- Hinge pin of a slow, dry linkage in a tabletop demonstrator. One joins coupler and crank, the other coupler and thigh link, where it also slides in a slot.
- Stack on the pin, from the front: coupler 5 mm, loose spacer 3 mm, link 5 mm. It needs nearly 1 mm of play in all.
- Holes and slot are 15 mm wide; coupler and links are 30 mm wide.
- A disc closes the inner end: 20 mm across, with a centring pilot 8.8 mm in diameter and 1 mm long, and an M3 × 10 screw through its 3 mm thickness.
- Side load: up to 32 N between coupler and link, whose mid-planes are 8 mm apart.
- The front end is on show and must cover the slot's width.
- Ten a year.

At 15 rpm and 32 N a plain plastic pin is bearing enough. I make the shank 14.6 mm, 0.4 mm under the holes, because printed holes come out small and the pin must still turn and slide.

The head is 30 mm across and 4 mm thick. It laps the slot by 7.5 mm a side and ends level with the coupler's edges. The shank is 13.8 mm long against a stack of 13 mm, so the closing disc seats on the pin and never clamps the links.

In the end there is a recess 9 mm across and 1.4 mm deep for the disc's pilot, then a hole for a brass insert, since a screw cut into PLA would strip after a few services.

It prints solid, head down. The layers lie across the shank, but the offset load bends it with only 256 N mm, under 1 MPa.

CAD program (CadQuery, mm):

```python
"""Link pin. z = 0 is the underside of the head."""

import cadquery as cq

LEAD_IN = 0.4  # chamfer on bores, pins and edges
RUN = 0.4  # play of a printed pivot, off the pin
END_PLAY = 0.4
M3_INSERT_D = 4
INSERT_HOLE_L = 8
LINK_T = 5
LINK_HOLE_D = 15
HEAD_D, HEAD_T, PIN_D = 30, 4, LINK_HOLE_D - RUN
SPACER_T = 3
RETAINER_PILOT_D = 9
RETAINER_PILOT_L = 1
PIN_L = 2 * LINK_T + SPACER_T + 2 * END_PLAY

pin = (
    cq.Workplane("XY")
    .circle(HEAD_D / 2)
    .extrude(HEAD_T)
    .faces("<Z")
    .workplane()
    .circle(PIN_D / 2)
    .extrude(PIN_L)
    .faces("<Z")
    .workplane()
    .cboreHole(
        M3_INSERT_D,
        RETAINER_PILOT_D,
        RETAINER_PILOT_L + END_PLAY,
        depth=RETAINER_PILOT_L + INSERT_HOLE_L,
    )
    .faces("<Z or >Z")
    .edges()
    .chamfer(LEAD_IN)
)

result = pin
```
